Two clamp hooks pull a busway toward a hanger on a switch box. This part stands between hanger and busway and takes that pull, so that the thin box does not. Indoors; 2,000 a year.

- Datum: x from the box's back toward the busway, a from the busway's centre line, in mm.
- It seats on the hanger's flange at x -21, held by two M6 screws at a ±20 that reach 12 beyond that face.
- The busway's flat face, 127 wide, must rest at x 6.
- Each hook grips behind the busway's flange from its edge in to a ±56, with 2.3 kN.
- As they open, the hooks' inner sides come in to a ±54 at x -21 and ±62 at x 0.
- The hooks' middle plane lies 14.5 from the box's end wall.

The best support lies directly opposite each barb, so that the flange is pinched and not bent. The face therefore has to reach beyond a 56. Mine is 125 mm wide, flat to 61.5 on each side, and bears on 5.5 x 10 mm there: 2,300 / 55, about 42 MPa.

At the hanger the same width would foul the hooks. The flanks lean in to 96 mm at the seat, which keeps them clear of the shanks as these swing.

It is one block of S355, laser cut from 10 mm plate and 27 mm tall, from seat to busway. A bent sheet bracket would give under 4.6 kN and let the clamping slacken. The screws enter the 10 mm edge, with 2 mm of steel on each side of the M6 thread. The holes are threaded 14 mm deep for the 12 mm of screw.

The part in OpenSCAD (millimetres):

```openscad
// Hook stop. Fitted with each pair of hooks. It meets the busway's face in their plane, so that their pull closes within the hanger and spares the box.

$fn = 96;

PLATE = 3;
BUS_HALF = 64;
HANGER_X = -56;
HANGER_W = 70;
HOOK_W = 10;
HOOK_BITE = 8;
HOOK_SLOT = 12;
HOOK_SCREW_A = BUS_HALF - HOOK_BITE / 2;
BUS_FACE = 2 * PLATE;  // x at which the busway's face rests
STOP_SCREWS = [20, -20];
STOP_THREAD = 14;
root = HANGER_X + HANGER_W / 2;
eps = 0.01;

function unit(v) = v / norm(v);
function xy(p) = [p[0], p[1]];

// Centre of the arc of radius r that rounds corner b between its neighbours a and c.
function arc_centre(a, b, c, r) =
    let (u = unit(a - b), v = unit(c - b))
    b + (u + v) * r / abs(cross(u, v));

// Extrudes a convex outline of (x, y, corner radius).
module pad(amount, outline) {
    n = len(outline);
    linear_extrude(amount)
        hull()
            for (i = [0 : n - 1])
                translate(arc_centre(xy(outline[(i + n - 1) % n]), xy(outline[i]),
                                     xy(outline[(i + 1) % n]), outline[i][2]))
                    circle(outline[i][2]);
}

module stop_blank() {
    half = [
        [root, HOOK_SCREW_A - HOOK_SLOT, 2],
        [BUS_FACE - 4, BUS_HALF - 1.5, 2],
        [BUS_FACE, BUS_HALF - 1.5, 1]
    ];
    pad(HOOK_W, concat(half, [for (i = [2 : -1 : 0]) [half[i][0], -half[i][1], half[i][2]]]));
}

module screw_hole() {
    translate([0, 0, -eps]) cylinder(r = 3, h = STOP_THREAD + eps);
    cylinder(r = 2.5, h = STOP_THREAD + 3);
}

difference() {
    stop_blank();
    for (a = STOP_SCREWS)
        translate([root, a, HOOK_W / 2]) rotate([0, 90, 0]) screw_hole();
}
```
